This link joins a robot's shoulder gear to its upper arm tube. Datum: the shoulder axis (y) crosses the tube's axis (z) at zero.

- Gear: output face at y = -71, pilot 85 × 3, sixteen M5 on 100, a 4 mm pin at z = 50, O-ring out to 112. The fixed housing's rim lies 1.5 mm behind.
- A cable tube, 33 mm, is pressed in on the shoulder axis; its collar is 53 mm, ending at y = -66.
- Arm tube: 109 mm end, bonded and held by six radial M6 countersunk screws at z = 109. Socket mouth z = 130, floor z = 88.
- Round cover at y = 62: 110 mm spigot, six M4 on 120.
- Inside, a cable bracket on two M3, x = ±25, z = 28.
- Zeroing: 4 mm key at the rim, toward -x.
- A fixed 28 mm buffer, 101 mm from the shoulder axis, spans y = -24.5 to 20.5. At mid-travel it is opposite the tube; stop against it 103.5° either way.

Peak torque 459 N m. Coolant mist. 300 yearly.

A hollow elbow with a closed web on one side and a wide opening on the other suits a sand casting at 300 a year. I use A356 with one core, parted through both axes, with 2° of draft. Three faces are machined.

The barrel is 170 mm across at the gear and narrows to 131 mm at the cover, with walls of 6 to 8 mm. The gear's screws bear on a 14 mm web, spot-faced through the 110 mm opening, which also lets the screwdriver in. The web is bored for the pilot, the collar and, 0.08 mm tight, the cable tube.

The socket is 122 mm outside and bored 109.1 mm, leaving 0.1 mm for glue. Its section modulus is about 64,000 mm³, so 459 N m gives only 7 MPa, and the wall is set by casting and countersinks.

Two ears on the barrel meet the buffer. Its 14 mm radius takes up 8° at 101 mm, so their faces stand 68.5° from the tube. They are tapered gussets, because each takes 4.5 kN.

The model, in build123d:

```python
"""Arm socket."""

import math
from bisect import bisect
from collections import namedtuple
from functools import cache
from itertools import accumulate
from build123d import *

SOCKET_FACE = 71
GRIP = 0.02
LEAD_IN = 0.5
STOCK = 4  # machining stock on cast faces
DRAFT = 2
REACH_FORWARD = 120
REACH_BACK = 85
PITCH = {2.5: 0.45, 3: 0.5, 4: 0.7, 5: 0.8, 6: 1.0, 8: 1.25, 10: 1.5}
CLEAR = {2.5: 2.9, 3: 3.4, 4: 4.5, 5: 5.5, 6: 6.6, 8: 9}
CONE_HEAD = 2.24  # ISO 10642, times the thread
DOWEL_SUNK = 7
Ring = namedtuple("Ring", "circle count m length")  # a circle of screws
Reducer = namedtuple("Reducer", "size d flange height hub pilot boss boss_height shaft bore cam seal ring seat fixing output")
LARGE = Reducer(32, 142, 26, 45, 115, 85, 120, 8, 45, 36, 81, 8, 108, 17, Ring(132, 12, 5, 35), Ring(100, 16, 5, 25))
MEDIUM = Reducer(25, 110, 22, 39, 90, 60, 92, 7, 38, 29, 63, 7, 83, 15, Ring(102, 12, 4, 30), Ring(77, 16, 4, 20))
SMALL = Reducer(20, 90, 19, 34, 72, 45, 72, 6, 30, 21, 50, 6, 63, 12, Ring(84, 12, 3, 25), Ring(56, 12, 3, 16))
FLAT = Reducer(17, 80, 9, 22, 64, 22, 62, 0, 16, 12, 42, 6, 39, 12, Ring(74, 8, 3, 20), Ring(31, 6, 4, 16))
GUIDE_TUBES = {LARGE: (33, 29), MEDIUM: (26, 22), SMALL: (19, 16), FLAT: (11, 9.4)}  # take the cables through: outside, bore
PILOT_HEIGHT = 3
COLLAR = 2
GUIDE_GRIP = 0.08
FLANGE_SCREWS = Ring(50, 8, 3, 12)
BUFFER_D = 28
OVERRUN = 1
STOP_RADII = (128, 101)
NOTCH_WIDTH, NOTCH_LENGTH = 4, 5
BARREL_RIM = 84
Tube = namedtuple("Tube", "d wall fit bore socket depth insert collar screws")
BOND = 0.1
UPPER_TUBE = Tube(110, 4, 109, 103, 122, 42, 86, 108, Ring(0, 6, 6, 16))
Bracket = namedtuple("Bracket", "stem head screws side spots")
BRACKET_HOLES = 11
BRACKETS = {
    "Panel bracket": Bracket(30, (-38, 38, 14, 69), (4, 10, 22), 1,
                             {"power 1": (-24, 57), "power 2": (-24, 30), "power 3": (4, 30), "power 4": (4, 57),
                              "power 5": (28, 30), "power 6": (28, 57)}),
    "Shoulder bracket": Bracket(31, (-48, 48, 53, 101), (3, 10, 25), -1,
                                {"power 3": (-37.5, 91), "encoder 5": (-12.5, 91), "encoder 6": (12.5, 91), "power 4": (37.5, 91),
                                 "power 6": (-37.5, 65), "encoder 4": (-12.5, 65), "power 5": (12.5, 65), "encoder 3": (37.5, 65)}),
    "Elbow bracket": Bracket(17, (-35, 11, 38, 83), (3, 10, 11), 1,
                             {"power 5": (1, 49), "encoder 5": (1, 73), "power 6": (-25, 49), "encoder 6": (-25, 73)}),
}
SHOULDER_SHELF = 17
SOCKET_TOP = 130
ARM_WALL = 6
HUB_R, HUB_END, HUB_END_R, HUB_WEB, HUB_OPENING = 85, 62, 65, 14, 110
SOCKET_SECTIONS = [(10, 56, 68), (45, 59, 70), (75, 60.5, 65), (105, 61, 61), (134, 61, 61)]
SOCKET_ROWS = [(z, -a, a, -b, b, b, b, b, b) for z, a, b in SOCKET_SECTIONS]
EAR_ROOT, EAR_TIP, EAR_TOP, EAR_LAND, EAR_SIDES = 50, 105, 88, 8, (-22, 4)
ARM_BLEND = 10
ELBOW_BOSS = 54
ELBOW_OPENING = 86
WRIST_BACK_R = 41
WRIST_OPENING = 66
SWING_TOP_R = 39
SWING_PAD = 28
SWING_WINDOW = 40
SWING_OPENING = 62
Cap = namedtuple("Cap", "d height ceiling opening screws")
CAPS = {
    "Shoulder cap": Cap(2 * HUB_END_R, 12, 5, HUB_OPENING, Ring(120, 6, 4, 12)),
    "Elbow cap": Cap(2 * ELBOW_BOSS, 12, 5, ELBOW_OPENING, Ring(97, 4, 4, 12)),
    "Wrist cap": Cap(2 * WRIST_BACK_R, 16, 10, WRIST_OPENING, Ring(73, 4, 3, 10)),
    "Hand cap": Cap(2 * SWING_TOP_R, 16, 8, SWING_OPENING, Ring(69, 4, 3, 10)),
    "Window cap": Cap(2 * SWING_PAD, 9, 3, SWING_WINDOW, Ring(47, 4, 3, 10)),
}
CAP_SEAT = 4
X, Y, Z = Vector(1, 0, 0), Vector(0, 1, 0), Vector(0, 0, 1)
SOCKET_MOUNT = Plane(Y * -SOCKET_FACE, Z, Y)
SHOULDER_FOOT = Plane((0, HUB_WEB - SOCKET_FACE, SHOULDER_SHELF), X, Y)


def section(x, y0, y1, z0, z1, radii, slope):
    """A rounded outline across X. Both halves lean in from z = 0, the parting, by slope."""
    middle, half, edges = (y0 + y1) / 2, (y1 - y0) / 2, []
    for high, corners in ((z1, radii[:2]), (z0, (radii[3], radii[2]))):
        quarters = []
        for r, side in zip(corners, (1, -1)):
            a, b = min(r, half), min(r, abs(high))
            turns = [k * math.pi / 120 for k in range(61)]
            path = [(half, 0), *((half - a + a * math.cos(t), abs(high) - b + b * math.sin(t)) for t in turns), (0, abs(high))]
            lean = slope * min(1, (abs(high) - b) / 8)
            quarters.append([Vector(x, middle + side * u * (1 - lean * v / half), math.copysign(v, high)) for u, v in path])
        fine = quarters[0] + quarters[1][::-1]
        run = [0, *accumulate((q - p).length for p, q in zip(fine, fine[1:]))]
        spots = [(bisect(run, s := run[-1] * k / 24) - 1, s) for k in range(1, 24)]
        points = [fine[0], *(fine[i] + (fine[i + 1] - fine[i]) * ((s - run[i]) / (run[i + 1] - run[i])) for i, s in spots),
                  fine[-1]]
        ways = [Vector(0, -slope, way * math.copysign(1, high)).normalized() * (run[-1] / 24) for way in (1, -1)]
        edges.append(Edge.make_spline(points, ways, parameters=list(range(25)), scale=False))
    return Wire(edges)


def row_at(rows, x):
    """The row at x, on curves that pass through the given rows and never overshoot them."""
    rates = [[(v - u) / (b[0] - a[0]) for u, v in zip(a, b)] for a, b in zip(rows, rows[1:])]
    slopes = [rates[0], *([2 * p * q / (p + q) if p * q > 0 else 0 for p, q in zip(a, b)] for a, b in zip(rates, rates[1:])),
              rates[-1]]
    k = min(max(bisect([r[0] for r in rows], x) - 1, 0), len(rates) - 1)
    h = rows[k + 1][0] - rows[k][0]
    t = (x - rows[k][0]) / h
    return [(1 + 2 * t) * (1 - t) ** 2 * a + t * (1 - t) ** 2 * h * p + t * t * (3 - 2 * t) * b + t * t * (t - 1) * h * q
            for a, b, p, q in zip(rows[k], rows[k + 1], slopes[k], slopes[k + 1])]


def body(rows, at, wall=0, span=None, draft=DRAFT, count=16):
    """A smooth solid along the X of the plane "at"; with wall, the room inside it."""
    first, last = span or (rows[0][0], rows[-1][0])
    wires = []
    for k in range(count):
        x = first + (last - first) * k / (count - 1)
        row, ahead = row_at(rows, x), row_at(rows, x + 0.1)
        sides = [row[i] + way * wall * math.hypot(1, (ahead[i] - row[i]) / 0.1) for i, way in ((1, 1), (2, -1), (3, 1), (4, -1))]
        wires.append(at * section(x, *sides, [r - wall for r in row[5:]], math.tan(math.radians(draft))))
    return Solid.make_loft(wires)


def outline(corners, plane=Plane.XY):
    """A sketch through corners (u, v), or (u, v, radius) where they are rounded."""
    with BuildSketch(plane) as sketch:
        with BuildLine():
            Polyline(*[c[:2] for c in corners], close=True)
        make_face()
        for corner in corners:
            if len(corner) == 3:
                fillet(sketch.vertices().sort_by_distance(corner[:2])[0], corner[2])
    return sketch.sketch


def spin(profile, at=Plane.XY, mode=Mode.ADD):
    """Revolves a profile of (radius, height) about the plane's Z."""
    revolve(outline(profile, Plane(at.origin, at.x_dir, -at.y_dir)), Axis(at.origin, at.z_dir), mode=mode)


def tube(inner, outer, low, high, edge=0):
    """The profile of a ring, by its diameters; edge chamfers its outside."""
    r, R = inner / 2, outer / 2
    outside = [(R - edge, low), (R, low + edge), (R, high - edge), (R - edge, high)] if edge else [(R, low), (R, high)]
    return [(r, low), *outside, (r, high)]


def rounded(size, radius, middle=(0, 0)):
    return [(middle[0] + a * size[0] / 2, middle[1] + b * size[1] / 2, radius) for a, b in ((-1, -1), (1, -1), (1, 1), (-1, 1))]


def corners_of(size, middle=(0, 0)):
    return [c[:2] for c in rounded(size, 0, middle)]


def polar(radius, angle, middle=(0, 0)):
    return middle[0] + radius * math.cos(math.radians(angle)), middle[1] + radius * math.sin(math.radians(angle))


def around(ring, start=None, middle=(0, 0)):
    start = 180 / ring.count if start is None else start
    return [polar(ring.circle / 2, start + 360 * k / ring.count, middle) for k in range(ring.count)]


def turned_over(plane):
    return Plane(plane.origin, plane.x_dir, -plane.z_dir)


def mirrored(spots):
    """The same spots, seen from the other side of their plane."""
    return [(s[0], -s[1], *s[2:]) for s in spots]


Holes = namedtuple("Holes", "plane spots d depth thread mouth reamed through", defaults=(None, None, False, False))
Bore = namedtuple("Bore", "plane steps")


def tapped(plane, spots, m, screw_depth):
    """Blind threads for screws that go in so far."""
    thread = math.ceil(2 * (screw_depth + 1.6 * PITCH[m])) / 2
    return Holes(plane, spots, round(m - PITCH[m], 2), math.ceil(2 * (thread + 2 * PITCH[m])) / 2, (m, thread))


def tapped_through(plane, spots, m, depth):
    return Holes(plane, spots, round(m - PITCH[m], 2), depth, (m, depth), through=True)


def clearance(plane, spots, m, depth, mouth=None):
    return Holes(plane, spots, CLEAR[m], depth, None, mouth, through=True)


def drill(*groups):
    cutters = []
    for h in groups:
        r = h.d / 2
        wall = [(h.thread[0] / 2, 0), (h.thread[0] / 2, -h.thread[1]), (r, -h.thread[1])] if h.thread else [(r, 0)]
        if h.mouth:
            R, sunk = h.mouth[0] / 2, h.mouth[1]
            shank = wall[0][0]
            wall = [(R, 2), (R, -sunk), (shank, -sunk if sunk else shank - R), *wall[1:]]
        floor = [(r, -h.depth), (0, -h.depth - (0 if h.through else 0.6 * r))]
        if h.through and h.thread:
            wall, floor = wall[:-1], floor[1:]
        with BuildPart(mode=Mode.PRIVATE) as cutter:
            spin([(0, wall[0][1]), *wall, *floor])
        cutters += [cutter.part.moved(h.plane.location * Pos(*spot)) for spot in h.spots]
    add(cutters, mode=Mode.SUBTRACT)


def bore_wall(steps):
    """The wall of a stepped bore, with a lead-in at each mouth."""
    wall, top = [], 0
    for d, depth in steps:
        wall += [(d / 2 + LEAD_IN, -top), (d / 2, -top - LEAD_IN), (d / 2, -depth)]
        top = depth
    return wall


def bore(*bores):
    for b in bores:
        wall = bore_wall(b.steps)
        spin([(0, 0), *wall, (0, wall[-1][1])], b.plane, Mode.SUBTRACT)


def face_off(plane, corners=None):
    """Mills the stock off a face."""
    extrude(outline(corners or corners_of((800, 800)), plane), 2 * STOCK, plane.z_dir, mode=Mode.SUBTRACT)


def dowel_of(unit):
    return 4 if unit.size > 20 else 3


def output_dowel(unit):
    return (FLANGE_SCREWS if unit == FLAT else unit.output).circle / 2, 0


def dowel_seat(plane, spot, d):
    """The dowel is pressed in here, and slides into its mate."""
    return Holes(plane, [spot], d - GRIP, DOWEL_SUNK + 1, reamed=True)


def output_dowel_seat(unit, mount):
    return dowel_seat(turned_over(mount), output_dowel(unit), dowel_of(unit))


def collar_of(unit):
    return unit.shaft + 8 if unit != FLAT else unit.bore + 4


def way_of(unit):
    """A link's bore for the guide tube: the acetal ones are pressed in, the wrist's aluminium one is bonded."""
    return GUIDE_TUBES[unit][0] + (BOND if unit == FLAT else -GUIDE_GRIP)


def output_steps(unit, web):
    """Recess for a reducer's output pilot and the guide tube's collar, and the tube's seat."""
    return [(unit.pilot, PILOT_HEIGHT + 0.5), (collar_of(unit) + 0.4, PILOT_HEIGHT + COLLAR + 0.1), (way_of(unit), web)]


def output_holes(unit, mount, web):
    return clearance(turned_over(mount), around(unit.output), unit.output.m, web)


def screw_seat(opening, mount, web):
    """The spot face on which the output's screws bear, cut through the cap's opening."""
    spin(tube(0, opening - 1, web, web + 12), mount, Mode.SUBTRACT)


def bracket_spots(name):
    return [(side * BRACKETS[name].screws[2], -BRACKET_HOLES) for side in (-1, 1)]


def bracket_threads(name, foot, web):
    """Tapped from the floor of the output's recess, inside the O-ring."""
    left = web - PILOT_HEIGHT - 0.5
    return tapped_through(turned_over(foot.offset(-left)), mirrored(bracket_spots(name)), BRACKETS[name].screws[0], left)


def socket_bore(size, mouth):
    return Bore(mouth, [(size.fit + BOND, size.depth)])


def radial(size, mouth, d):
    """The places of the screws round a tube's socket, on the diameter d."""
    middle = mouth.offset(-size.depth / 2)
    ways = [middle.x_dir.rotate(Axis((0, 0, 0), middle.z_dir), (k + 0.5) * 360 / size.screws.count)
            for k in range(size.screws.count)]
    return [Plane(middle.origin + way * d / 2, middle.z_dir, way) for way in ways]


def countersink(m):
    return round(CONE_HEAD * m + 2 * LEAD_IN, 1), 0


def socket_holes(size, mouth):
    return [clearance(p, [(0, 0)], size.screws.m, (size.socket - size.fit) / 2 + 1, countersink(size.screws.m))
            for p in radial(size, mouth, size.socket)]


def cap_bore(name, face, depth):
    return Bore(face, [(CAPS[name].opening, depth)])


def cap_threads(name, face):
    screws = CAPS[name].screws
    return tapped(face, around(screws), screws.m, screws.length - CAP_SEAT)


Notch = namedtuple("Notch", "plane inner outer depth")


def notch(face, toward, inner, outer, depth=NOTCH_LENGTH):
    return Notch(Plane(face.origin, toward, face.z_dir), inner, outer + NOTCH_WIDTH, depth)


def mill_notches(*notches):
    for n in notches:
        with BuildSketch(n.plane) as slot:
            with Locations(((n.inner + n.outer) / 2, 0)):
                SlotOverall(n.outer - n.inner, NOTCH_WIDTH)
        extrude(slot.sketch, -n.depth, mode=Mode.SUBTRACT)


UPRIGHT = Plane((0, 0, 0), Z, -X)
AXIS_Y = Plane((0, 0, 0), Z, Y)
HUB_FACE, SOCKET_MOUTH = AXIS_Y.offset(HUB_END), Plane.XY.offset(SOCKET_TOP)
SOCKET_BORES = {
    "output": Bore(turned_over(SOCKET_MOUNT), output_steps(LARGE, HUB_WEB)),
    "cap": cap_bore("Shoulder cap", HUB_FACE, 16),
    "tube": socket_bore(UPPER_TUBE, SOCKET_MOUTH),
}
EAR_ANGLE = 180 - (REACH_FORWARD + REACH_BACK) / 2 - OVERRUN - math.degrees(math.asin(BUFFER_D / 2 / STOP_RADII[1]))
SOCKET_NOTCH = notch(turned_over(SOCKET_MOUNT), -X, BARREL_RIM - 3, HUB_R)
SOCKET_HOLES = {"output": output_holes(LARGE, SOCKET_MOUNT, HUB_WEB), "dowel": output_dowel_seat(LARGE, SOCKET_MOUNT),
                "cap": cap_threads("Shoulder cap", HUB_FACE),
                "bracket": bracket_threads("Shoulder bracket", SHOULDER_FOOT, HUB_WEB)}


def swell(start, points, at):
    """Revolves a barrel: straight corners, then a curve through points, and back along the axis."""
    with BuildSketch(Plane(at.origin, at.x_dir, -at.y_dir)) as profile:
        with BuildLine():
            Polyline((0, start[0][1]), *start, points[0])
            Spline(*points, tangents=[(0, 1), Vector(*points[-1]) - Vector(*points[-2])])
            Polyline(points[-1], (0, points[-1][1]), (0, start[0][1]))
        make_face()
    revolve(profile.sketch, Axis(at.origin, at.z_dir))


def ear(side):
    """A gusset that tapers away from the parting."""
    sections = []
    for x in (EAR_ROOT, EAR_TIP):
        low, taper = x / math.tan(math.radians(EAR_ANGLE)), (x - EAR_ROOT) * math.tan(math.radians(DRAFT))
        high = EAR_TOP if x == EAR_ROOT else low + EAR_LAND
        size, middle = (EAR_SIDES[1] - EAR_SIDES[0] - 2 * taper, high - low), (sum(EAR_SIDES) / 2, (low + high) / 2)
        sections.append(outline(rounded(size, 3, middle), Plane.YZ.offset(side * x)))
    return loft(sections, ruled=True, mode=Mode.PRIVATE)


@cache
def arm_socket_skin():
    with BuildPart() as skin:
        swell([(HUB_R, -SOCKET_FACE - STOCK)],
              [(HUB_R, -30), (80, 10), (HUB_END_R + 0.3, HUB_END), (HUB_END_R - 1.2, HUB_END + STOCK)], AXIS_Y)
        add(body(SOCKET_ROWS, UPRIGHT, count=10))
        fillet(skin.edges(Select.NEW).sort_by(SortBy.LENGTH)[-1], ARM_BLEND)
        add([ear(side) for side in (-1, 1)])
    return skin.part


@cache
def arm_socket_room():
    with BuildPart() as room:
        inside = HUB_WEB - SOCKET_FACE + 2
        spin([(0, inside), (HUB_R - ARM_WALL, inside, 6), (HUB_R - ARM_WALL, -20, 200), (HUB_END_R - 2, HUB_END - 14, 4),
              (HUB_OPENING / 2 - 3, HUB_END - 11), (HUB_OPENING / 2 - 3, HUB_END + STOCK), (0, HUB_END + STOCK)], AXIS_Y)
        spin(tube(0, UPPER_TUBE.d - 8, 20, SOCKET_TOP + STOCK))
    return room.part


with BuildPart() as socket:
    add(arm_socket_skin())
    add(arm_socket_room(), mode=Mode.SUBTRACT)
    for face in (turned_over(SOCKET_MOUNT), HUB_FACE, SOCKET_MOUTH):
        face_off(face)
    screw_seat(HUB_OPENING, SOCKET_MOUNT, HUB_WEB)
    bore(*SOCKET_BORES.values())
    mill_notches(SOCKET_NOTCH)
    drill(*SOCKET_HOLES.values(), *socket_holes(UPPER_TUBE, SOCKET_MOUTH))

result = socket.part
```
